Two of these, 240 a year, are the upright sides of a mobile robot's welded frame, each bending with up to 840 N m at x = 0 between a 6 mm floor plate under it (top at z 36, x −125 to 250) and a 32 × 10 mm pad on its top edge at z 183. Measured from the wheel axle (x) and the ground (z), it holds a 30 mm pivot shaft at (215, 65) loaded with 3.4 kN, whose keeper takes M6 screws 18 mm to either side and 25 mm above, and lets through an 80 mm square motor at (0, 100) that moves ±10 mm up and down, tilts 2.7° and goes in sideways with plugs reaching x = 50. Cross plates 6 mm thick pass at x ±225 to ±231, end plates stand at x ±396, a tunnel roof lies at z 104 from x −225 to −125, caster mounts beyond x ±295 rise to z 121, and sensor leads cross at (±248, 164).

Everything here lies in one plane, so the rail is a flat 6 mm S235 profile, laser-cut and welded. The shaft's hole is reamed after welding, in line with the opposite rail's. The shaft presses on it with 3,400 / (30 × 6) = 19 MPa.

The motor's window is 112 × 110 mm. Tilted and at the end of its travel, the motor reaches 52 mm from the middle, which leaves 3 mm. The plugs pass with 6 mm.

Only 28 mm of rail remains above the window and 9 mm below. That is enough, because pad and floor plate take the bending as a couple: 840 N m over 155 mm is 5.4 kN, or 17 MPa in the pad.

Both ends step up to z = 132, 11 mm over the caster mounts. Slots 6.4 mm wide, open at the top and down to z = 140, let the cross plates lap through. Holes of 16 mm pass the sensor leads.

The model, in build123d:

```python
"""Side rail, drawn lying flat: x runs from the wheel axle, y is the height above the ground (z in the brief), and z is the plate's thickness."""

from build123d import *

SIDE_SONAR = (248, 295, 56)
PLATE = 6
BELLY_Z = 30
RAIL_TOP = 183
MID_X = 225
END_X = 396
FLOOR_Z = BELLY_Z + PLATE
LAP_Z = 140
TUB_END = 250
TUNNEL_X = 125
TUNNEL_Z = 104
LOOM_Z = 164
LOOM_HOLE = 16
RAIL_STEP_X = 280
RAIL_STEP_Z = 132
WHEEL_D = 200
AXLE_Z = WHEEL_D / 2
PIVOT_X, PIVOT_DROP = 215, 35
PIVOT_Z = AXLE_Z - PIVOT_DROP
PIVOT_D = 30
KEEPER_SCREWS = [(-18, 25), (18, 25)]


def around(centre, points):
    return [(centre[0] + x, centre[1] + y) for x, y in points]


def mirrored(points):
    """The points, then their mirror images across the y axis in reverse order."""
    return [*points, *[(-x, y) for x, y in reversed(points) if x]]


def holes(d, points, z=0, depth=None):
    with Locations(*[(x, y, z) for x, y in points]):
        Hole(d / 2, depth)


with BuildPart() as rail:
    with BuildSketch():
        Polygon((TUB_END, FLOOR_Z), *mirrored([(RAIL_STEP_X, RAIL_STEP_Z), (END_X, RAIL_STEP_Z), (END_X, RAIL_TOP)]),
                (-MID_X - PLATE, TUNNEL_Z), (-TUNNEL_X, TUNNEL_Z), (-TUNNEL_X, FLOOR_Z), align=None)
        with Locations((0, AXLE_Z)):
            RectangleRounded(112, 110, 8, mode=Mode.SUBTRACT)  # the wheel motor swings in this window
        with Locations(*[(s * (MID_X + PLATE / 2), LAP_Z) for s in (-1, 1)]):
            Rectangle(PLATE + 0.4, 100, align=(Align.CENTER, Align.MIN), mode=Mode.SUBTRACT)  # cross lap
    extrude(amount=PLATE)
    holes(PIVOT_D, [(PIVOT_X, PIVOT_Z)])
    holes(6, around((PIVOT_X, PIVOT_Z), KEEPER_SCREWS))
    holes(LOOM_HOLE, [(-SIDE_SONAR[0], LOOM_Z), (SIDE_SONAR[0], LOOM_Z)])

result = rail.part
```
